Shoulder and elbow of a robot arm each have a toothed belt between the motor and a strain wave reducer, and this is the pulley on the reducer's input shaft. It must turn at half the speed of an 18-tooth HTD 5M motor pulley, which has a flange only on its side next to the drive plate. Measured outward from the plate's face, the 9 mm belt runs from 3.75 to 12.75 mm. The 20 mm shaft ends at 15 mm and has a flat 9 mm from its axis, from 2 mm outward. At the face lies the shaft's 20 × 32 mm ball bearing, and only its inner ring may be touched. The pulley passes up to 4.5 Nm at about 530 rpm, reversing, in a closed dry cover. The yearly need is 120.

Half speed from 18 teeth means 36, which gives 56.2 mm over the teeth. The belt pull is 4.5 Nm/0.0286 m = 157 N, so 6061 aluminium is ample and keeps the inertia on this fast shaft low. The blank is turned and its grooves are milled.

The toothed face is 11 mm wide, 2 mm more than the belt. I put a single 61 mm flange on the outer side. The motor pulley guides the belt on the inner side, and the belt can be slipped on together with that pulley.

Toward the plate, a 24 mm hub stands 2.5 mm proud. It meets the bearing's inner ring and holds the toothed part clear of the outer ring.

An M4 set screw presses on the shaft's flat. Its hole opens in a tooth groove, and the screw sits deep below the belt.

The model, in CadQuery:

```python
"""Large pulley. The drive plate's face is z = 0, and outward is -z."""

import math
import cadquery as cq

LEAD_IN = 0.4

BELT_PITCH = 5
BELT_LINE = 0.57
LARGE_PULLEY_TEETH = 36


def pulley_radius(teeth):
    return BELT_PITCH * teeth / math.tau - BELT_LINE


def pulley_grooves(teeth, z0, z1):
    """The belt's grooves: a round root of radius 1.6 between flanks that open outward."""
    r = pulley_radius(teeth)
    meets = math.acos((1.6 - 1.9) / 1.6)
    c, s = math.cos(meets), math.sin(meets)
    groove = (
        cq.Workplane("XY", origin=(0, 0, z0))
        .moveTo(r + 1 + 1.9 * c, 1.9 * s)
        .lineTo(r - 0.6 + 1.6 * c, 1.6 * s)
        .threePointArc((r - 0.6 - 1.6, 0), (r - 0.6 + 1.6 * c, -1.6 * s))
        .lineTo(r + 1 + 1.9 * c, -1.9 * s)
        .close()
        .extrude(z1 - z0)
        .val()
    )
    return (
        cq.Workplane("XY")
        .polarArray(0, 0, 360, teeth)
        .eachpoint(lambda loc: groove.moved(loc), True)
    )


def make_large_pulley():
    r = pulley_radius(LARGE_PULLEY_TEETH)
    # (radius, z), with a lead-in at every outer corner
    profile = [
        (10 + LEAD_IN, -16.5),
        (30.5 - LEAD_IN, -16.5),
        (30.5, -16.5 + LEAD_IN),
        (30.5, -13.5 - LEAD_IN),
        (30.5 - LEAD_IN, -13.5),
        (r, -13.5),
        (r, -2.5 - LEAD_IN),
        (r - LEAD_IN, -2.5),
        (12, -2.5),
        (12, -LEAD_IN),
        (12 - LEAD_IN, 0),
        (10 + LEAD_IN, 0),
        (10, -LEAD_IN),
        (10, -16.5 + LEAD_IN),
    ]
    body = cq.Workplane("XZ").polyline(profile).close().revolve(360, (0, 0, 0), (0, 1, 0))
    screw_hole = cq.Workplane("YZ").center(0, -8).circle(4 / 2).extrude(20)
    clearance = cq.Workplane("YZ", origin=(20, 0, 0)).center(0, -8).circle(4.5 / 2).extrude(10)
    return (
        body
        .cut(pulley_grooves(LARGE_PULLEY_TEETH, -13.5, -2.5))
        .cut(screw_hole)
        .cut(clearance)
    )


result = make_large_pulley()
```
